- Folding side of a toy carrier: shut it is armour, open it is a platform for two figures with 3 mm foot holes.
- Datum: middle of the hinge line, 20 mm above the road; x toward the nose, y up.
- Hinge seats are 3.9 mm across and 3 mm deep, in the ends of a gap from x -20 to 20. The hull's wheel arches fill both sides of the gap up to y 33.
- It closes a roof opening from x -47.5 to 26.5, y 33 to 67.
- A fixed edge at x 0.5, y 65, 12 mm wide and 2.7 mm inboard, can hold it shut.
- A block at x 3.5, 8 mm wide, starts 4 mm from the hinge axis. It must stop the wall at 105 degrees when the toy is lifted.
- Fingers open it with 10 N at most. A 50 N hand may land beside the hinge.
- 100,000 a year; moulds open straight.

The wheel arches set the outline: a 39 mm neck in the gap, widening above them to 80 mm so that it laps the opening by 2 to 3 mm. The plate is 1.8 mm ABS, injection moulded with its hinge and catch in one piece.

The barrel has a radius of 3.8 mm, just inside the stop block. A small lug reaches out to 5 mm and meets the block. The pins are 3.6 mm across. With 25 N on each at 1.75 mm they see about 10 MPa.

For the catch I cut an arm free in the plate, 28 mm long and 2.6 mm thick. Its barb laps the fixed edge by 1 mm, a strain of 1.5 x 2.6 x 1 / 28² = 0.5%. A 45 degree ramp lets a pull of about 5 N cam it out.

A finger tab, 32 mm wide, tops the wall and rests on the road when it is open. Two pegs inside hold figures.

The part in FreeCAD (millimetres):

```python
"""Right wall. x runs along the hinge toward the nose, y up the wall, z outward."""

import math
import FreeCAD as App
import Part
from FreeCAD import Vector


def tan(degrees):
    return math.tan(math.radians(degrees))


WALL = 1.5
DRAFT = 1.0
LEAN = 2.0  # of the hull's sides
EDGE = 0.6  # radius of the edges underneath
RELIEF = 1.0  # height of raised trim
BELT = 53
DECK = 32.5
FIGURE_H = 50  # of the crew
FOOT_PEG_D, FOOT_PEG_H = 3, 2.5  # for the figures' feet
DOOR_FROM, DOOR_TO, DOOR_GAP = 68.5, 108.5, 0.5
HINGE_Y, HINGE_Z, BARREL_R = 61.2, 20, 3.8
PIN_D, PIN_L = 3.6, 3
LUG_X, LUG_L, LUG_W, LUG_R = 92, 4, 2.3, 5.0
SCORE_X, SCORE_W, SCORE_DEPTH = (72.5, 82, 101), 1.2, 0.4  # panel lines on the barrel's outer side
MARK_X, MARK_W, MARK_DEPTH = (72.8, 104.2), 0.5, 0.2  # two short lines under it
DOME_X, DOME_Z, DOME_D, DOME_Y, DOME_RISE = (74, 83), 29, 8, 67.6, 1.1
DOOR_MID = (DOOR_FROM + DOOR_TO) / 2
PLATE = 1.8
WING_FROM, WING_TO, DOOR_TOP, DOOR_CUT = 38, 118, 89, 8  # the wide upper part
WING_MID = (WING_FROM + WING_TO) / 2
TRIM_W, TRIM_IN = 1.4, 3.5
POCKETS, POCKET_PITCH, POCKET_L, POCKET_SPAN = 4, 9.2, 7.6, (-0.2, 2.2)  # core the barrel
DOOR_PEG_Z, DOOR_PEG_X = 66, 22
GRIP_TAB_L, GRIP_TAB_H, GRIP_LIP, GRIP_LIP_T = 32, 8, 2.5, 2  # a finger tab on each wall stands clear of the eave
KEEPER_Z = DECK + FIGURE_H + FOOT_PEG_H
KEEPER_GAP = 0.5
CATCH_Z = KEEPER_Z - KEEPER_GAP  # top of the arm
CATCH_L, CATCH_T, CATCH_DEPTH, CATCH_ROOT = 28, 2.6, 6.5, 12  # from root to barb; thickness; how far it stands in; the rib at its root
CATCH_TRAVEL = 2.4
BARB_X, BARB_W, BARB_H, BARB_RAMP, BARB_LEAD = 11, 8, 1.5, 45, 30  # the ramp holds the wall, the lead shuts it
BARB_NOSE = 1.5  # the lead starts this far under the arm's top, so the nose swings in clear of the keeper
SLIT_H = 3
PANEL_TOP = CATCH_Z - CATCH_T - CATCH_TRAVEL - 1.5
ROOF_HALF = 61.1
KEEPER_BACK = WALL + (KEEPER_Z - BELT) * tan(LEAN)
DOOR_KEEPER = HINGE_Y - ROOF_HALF + KEEPER_BACK  # how far in from the wall the edge lies on which a barb bears


def spaced(count, pitch):
    """Even steps about zero."""
    return [(k - (count - 1) / 2) * pitch for k in range(count)]


def polygon(points):
    """A flat face with straight edges."""
    return Part.Face(Part.makePolygon(points + points[:1]))


def figure(points, z, inset, radius):
    """A counterclockwise outline at height z, moved in by inset, with round corners."""
    points = [Vector(x, y, z) for x, y in points]
    arcs = []
    for k, corner in enumerate(points):
        u = (corner - points[k - 1]).normalize()
        v = (points(k + 1) if callable(points) else points[(k + 1) % len(points)]) - corner
        v.normalize()
        spread = 1 + u.dot(v)
        corner = corner + Vector(0, 0, 1).cross(u + v) * (inset / spread)
        reach = radius * u.cross(v).Length / spread
        middle = corner + (v - u).normalize() * (math.hypot(reach, radius) - radius)
        arcs.append((corner - u * reach, middle, corner + v * reach))
    edges = []
    for k, arc in enumerate(arcs):
        edges.append(Part.Arc(*arc).toShape())
        edges.append(Part.LineSegment(arc[2], arcs[(k + 1) % len(arcs)][0]).toShape())
    return Part.Wire(edges)


def tapered(points, z0, z1, lean, inset=0, radius=1):
    """A wall with round corners that leans in as it rises. The outline holds at z0."""
    ends = [figure(points, z, inset + (z - z0) * tan(lean), radius) for z in (z0, z1)]
    return Part.makeLoft(ends, True, True)


def block(x0, x1, y0, y1, z0, z1, lean, inset=0):
    """A block whose four sides lean in as it rises. Its size holds at z0."""
    (low, a), (high, b) = sorted([(z0, inset), (z1, inset + (z1 - z0) * tan(lean))])
    wedge = Part.makeWedge(x0 + a, low, a - y1, b - y1, x0 + b,
                           x1 - a, high, -y0 - a, -y0 - b, x1 - b)
    return wedge.rotated(Vector(0, 0, 0), Vector(1, 0, 0), 90)


def post(x, y, z0, z1, d, draft=DRAFT):
    """A round post or hole, d across at z0, that narrows toward z1."""
    height = abs(z1 - z0)
    return Part.makeCone(d / 2, d / 2 - height * tan(draft), height, Vector(x, y, z0), Vector(0, 0, z1 - z0))


def barb_depths(keeper):
    """How far in from its wall a barb has its foot, crest and tip. The keeper's edge bears on the ramp between foot and crest."""
    foot = keeper - (KEEPER_GAP - 0.1) / tan(BARB_RAMP)
    crest = foot + (BARB_H - 0.1) / tan(BARB_RAMP)
    return foot, crest, crest + 0.3 + (BARB_H + BARB_NOSE) / tan(BARB_LEAD)


def catch(wall, x, y, keeper):
    """A springy arm, cut free in the plate, with its barb at x. The barb clicks behind the keeper, and a pull on the wall cams it out again."""
    root, end, under = x - CATCH_L, x + BARB_W / 2, y - CATCH_T
    foot, crest, tip = barb_depths(keeper)
    slot = [(root, y), (end, y), (end, under), (root, under), (root, under - CATCH_TRAVEL), (end + 2, under - CATCH_TRAVEL), (end + 2, y + SLIT_H), (root, y + SLIT_H)]
    cut = polygon([Vector(px, py, 0) for px, py in slot]).extrude(Vector(0, 0, PLATE))
    # The two corners at the arm's free end stay sharp
    corners = [e for e in cut.Edges
               if abs(e.CenterOfMass.z - PLATE / 2) < 0.01 and abs(e.CenterOfMass.x - end) > 0.01]
    cut = cut.makeFillet(1, corners)
    arm = block(root - CATCH_ROOT, end, under, y, 0, -CATCH_DEPTH, -DRAFT)
    profile = [(under, 0), (under, -tip), (y - BARB_NOSE, -tip), (y + BARB_H, -crest - 0.3), (y + BARB_H, -crest), (y + 0.1, -foot), (y, 0)]
    barb = polygon([Vector(x - BARB_W / 2, py, pz) for py, pz in profile]).extrude(Vector(BARB_W, 0, 0))
    barb = barb.common(block(end - BARB_W, end, under, y + SLIT_H, 0, -tip, -DRAFT))
    return wall.cut(cut).fuse(arm).fuse(barb).removeSplitter()


def frame(x0, x1, y0, y1):
    """Raised trim that follows an outline on a wall's outside."""
    trim = block(x0, x1, y0, y1, PLATE, PLATE + RELIEF, 15)
    return trim.cut(block(x0, x1, y0, y1, PLATE, PLATE + RELIEF, -15, TRIM_W + 0.4))


def grip_tab(x, top):
    """The corners of the finger tab on a wall's top edge, from right to left."""
    half = GRIP_TAB_L / 2
    return [(x + half + GRIP_TAB_H, top), (x + half, top + GRIP_TAB_H), (x - half, top + GRIP_TAB_H), (x - half - GRIP_TAB_H, top)]


def grip_lip(x, top):
    """The rounded lip on the outside of a finger tab."""
    half, edge = GRIP_TAB_L / 2 - 1, top + GRIP_TAB_H - 0.3
    points = [(x - half, edge - GRIP_LIP_T), (x + half, edge - GRIP_LIP_T), (x + half, edge), (x - half, edge)]
    lip = tapered(points, PLATE, PLATE + GRIP_LIP, 3, radius=0.8)
    return lip.makeFillet(0.5, [e for e in lip.Edges if e.CenterOfMass.z > PLATE + GRIP_LIP - 0.01])


def bar(r, half):
    """A round bar along x, and its two end edges."""
    shape = Part.makeCylinder(r, 2 * half, Vector(-half, 0, 0), Vector(1, 0, 0))
    return shape, [e for e in shape.Edges if isinstance(e.Curve, Part.Circle)]


def hinge_pins(d, half):
    """A round bar along x, whose chamfered ends are a wall's pins."""
    pins, ends = bar(d / 2, half)
    return pins.makeChamfer(0.3, ends)


def barrel(half):
    """A side wall's hinge barrel, with panel lines across its outer side and two short lines underneath."""
    hinge, ends = bar(BARREL_R, half)
    hinge = hinge.makeFillet(EDGE + 0.2, ends)
    for turn, places, width, depth in ((0, SCORE_X, SCORE_W, SCORE_DEPTH), (90, MARK_X, MARK_W, MARK_DEPTH)):
        for x in places:
            vee = [Vector(x - DOOR_MID + u * width, -BARREL_R, BARREL_R + v * depth) for u, v in ((-1, 1), (0, -1), (1, 1))]
            groove = polygon(vee).extrude(Vector(0, 2 * BARREL_R, 0))
            hinge = hinge.cut(groove.rotated(Vector(0, 0, 0), Vector(1, 0, 0), turn))
    return hinge.fuse(hinge_pins(PIN_D, half + PIN_L)).removeSplitter()


def dome(x, y, r, shoulder):
    """A domed lamp that stands on the plate."""
    crown = shoulder + DOME_RISE
    rim = r - 0.1
    ball = (rim ** 2 + DOME_RISE ** 2) / (2 * DOME_RISE)
    angle = math.asin(rim / ball) / 2
    a, b, c, d = [Vector(x + px, y, pz) for px, pz in ((0, crown), (0, 1), (r, 1), (rim, shoulder))]
    middle = Vector(x + ball * math.sin(angle), y, crown - ball + ball * math.cos(angle))
    profile = Part.Wire([
        Part.LineSegment(a, b).toShape(),
        Part.LineSegment(b, c).toShape(),
        Part.LineSegment(c, d).toShape(),
        Part.Arc(d, middle, a).toShape(),
    ])
    return Part.Face(profile).revolve(Vector(x, y, 0), Vector(0, 0, 1), 360)


half, waist, top = (DOOR_TO - DOOR_FROM) / 2 - DOOR_GAP, BELT + DOOR_GAP - HINGE_Z, DOOR_TOP - HINGE_Z
rear, front, middle, catch_y = WING_FROM - DOOR_MID, WING_TO - DOOR_MID, WING_MID - DOOR_MID, CATCH_Z - HINGE_Z
outline = [(-half, 2), (half, 2), (half, waist), (front, waist), (front, top - DOOR_CUT), (front - DOOR_CUT, top), *grip_tab(middle, top),
           (rear + DOOR_CUT, top), (rear, top - DOOR_CUT), (rear, waist), (-half, waist)]
wall = tapered(outline, 0, PLATE, 3, 0.05, radius=1)
wall = wall.fuse(grip_lip(middle, top))
wall = wall.fuse(barrel(half))

# Two lugs on the barrel; the lower one is the open stop
lug_x = LUG_X - DOOR_MID - LUG_L / 2
lugs = Part.makeBox(LUG_L, LUG_R, LUG_W, Vector(lug_x, -LUG_R, -LUG_W / 2))
lugs = lugs.fuse(Part.makeBox(LUG_L, LUG_W, LUG_R, Vector(lug_x, -LUG_W / 2, 0)))
lugs = lugs.common(Part.makeCylinder(LUG_R, LUG_L, Vector(lug_x, 0, 0), Vector(1, 0, 0)))
wall = wall.fuse(lugs).removeSplitter()

# Two domed lamps, cored from inside
for x in DOME_X:
    r, shoulder = DOME_D / 2, DOME_Y - HINGE_Y - DOME_RISE
    wall = wall.fuse(dome(x - DOOR_MID, DOME_Z - HINGE_Z, r, shoulder))
    wall = wall.cut(post(x - DOOR_MID, DOME_Z - HINGE_Z, 0, shoulder - 0.8, DOME_D - 2 * WALL))

# Pockets that core the barrel, trim, a panel that stiffens the neck, foot pegs and the catch
for x in spaced(POCKETS, POCKET_PITCH):
    wall = wall.cut(block(x - POCKET_L / 2, x + POCKET_L / 2, *POCKET_SPAN, BARREL_R - 2, -BARREL_R - 1, DRAFT))
wall = wall.fuse(frame(rear + TRIM_IN, front - TRIM_IN, waist + TRIM_IN, PANEL_TOP - HINGE_Z))
armour = block(TRIM_IN - half, half - TRIM_IN, DOME_Z - HINGE_Z + DOME_D / 2 + TRIM_W, waist + TRIM_W, PLATE, PLATE + RELIEF / 2, 30)
wall = wall.fuse(armour)
for x in (middle - DOOR_PEG_X, middle + DOOR_PEG_X):
    wall = wall.fuse(post(x, DOOR_PEG_Z - HINGE_Z, 0, -FOOT_PEG_H, FOOT_PEG_D))
wall = catch(wall, middle + BARB_X, catch_y, DOOR_KEEPER)

result = wall
Part.show(result)
```
